Each leg of a current transformer's core needs a carrier that slides on from the leg's end, holds two layers of 50 turns of 1.8 mm enamelled copper wire and insulates them from the steel, in class E service up to 120 °C. The leg is 11 x 20 mm; measured from the middle of the coil, housing ribs at 51.35 mm above and below limit its movement and leave a passage 25.6 mm deep, while the housing walls allow 15.5 mm to the side and 16.7 mm front and back. Both wire ends must be able to leave at the top, and with two per transformer we need 20,000 a year.

Winding tension and 120 °C call for a stiff, heat-resistant plastic: glass-filled flame-retardant polyamide, injection-moulded.

The bore is 11.5 x 20.5 mm at its middle, 0.25 mm clear of the leg on each side. It widens by 0.5 degree toward both ends, so two slides can meet there. Outside, the sleeve is 16 x 23.6 mm, which leaves about 0.9 mm of plastic at the thinnest places, the corners at the ends. Corners of 2.7 mm radius spare the enamel, and two sides are slightly crowned for draft.

The flanges stand 99 mm apart, against 50 x 1.8 = 90 mm of bare wire per layer; the rest is for enamel and winding tolerance. They rise 4.7 mm, above two layers and a wrap, and stop 0.25 mm from the ribs. Slots about 10 mm wide let the leads out. Collars run 3 mm beyond the flanges and lengthen the path to the steel.

The model, in FreeCAD:

```python
"""Bobbin."""

from math import radians, tan, cos

import FreeCAD as App
import Part
from FreeCAD import Vector

PLAY = 0.25
DRAFT = 1
RIB_DRAFT = 0.5
BUILD = 11
STRIP = 20
COIL_L = 99
FORMER_W, FORMER_L, FORMER_R = 16, 23.6, 2.7
FLANGE, FLANGE_T, COLLAR, LEAD_SLOT = 4.7, 1.6, 3, 10
BOBBIN_L = COIL_L + 2 * (FLANGE_T + COLLAR)


def prism(points, direction):
    """Extrudes the polygon through the points."""
    return Part.Face(Part.makePolygon(points + points[:1])).extrude(direction)


def former(grow=0):
    """The bobbin's section over its full length, crowned on two sides for draft."""
    slope = tan(radians(DRAFT))
    x = FORMER_W / 2 + grow
    crown = FORMER_L / 2 + FORMER_W / 2 * slope + grow / cos(radians(DRAFT))
    y = crown - x * slope
    section = [(x, y), (0, crown), (-x, y), (-x, -y), (0, -crown), (x, -y)]
    body = prism([Vector(px, py, -BOBBIN_L / 2) for px, py in section], Vector(0, 0, BOBBIN_L))
    corners = [e for e in body.Edges if e.BoundBox.ZLength > 1 and abs(e.CenterOfMass.x) > 1]
    return body.makeFillet(FORMER_R + grow, corners)


def bobbin_bore():
    """The upper half of the bore, which widens toward the end."""
    wires = []
    for z in (0, BOBBIN_L / 2):
        x = BUILD / 2 + PLAY + z * tan(radians(RIB_DRAFT))
        y = STRIP / 2 + PLAY + z * tan(radians(RIB_DRAFT))
        wires.append(Part.makePolygon([
            Vector(-x, -y, z), Vector(x, -y, z), Vector(x, y, z), Vector(-x, y, z), Vector(-x, -y, z)]))
    return Part.makeLoft(wires, True, True)


root, rim = FORMER_W / 2, FORMER_W / 2 + FLANGE
tip = FLANGE_T / 2 - rim * tan(radians(DRAFT))
origin, up = Vector(0, 0, 0), Vector(0, 0, 1)

# flange
mid = (COIL_L + FLANGE_T) / 2
profile = [(rim, tip), (0, FLANGE_T / 2), (-rim, tip), (-rim, -tip), (0, -FLANGE_T / 2), (rim, -tip)]
flange = prism([Vector(x, -STRIP, mid + z) for x, z in profile], Vector(0, 2 * STRIP, 0))
flange = flange.common(former(FLANGE))

# slots for the leads
outer = (LEAD_SLOT + 1) / 2
inner = outer - FLANGE / tan(radians(85))
slot = prism(
    [Vector(root, -inner, 0), Vector(rim, -outer, 0), Vector(rim, outer, 0), Vector(root, inner, 0)],
    Vector(0, 0, BOBBIN_L))
flange = flange.cut(slot).cut(slot.rotated(origin, up, 180))

bobbin = former().fuse(flange).fuse(flange.mirror(origin, up)).removeSplitter()
bore = bobbin_bore()
bobbin = bobbin.cut(bore).cut(bore.mirror(origin, up))

result = bobbin
Part.show(result)
```
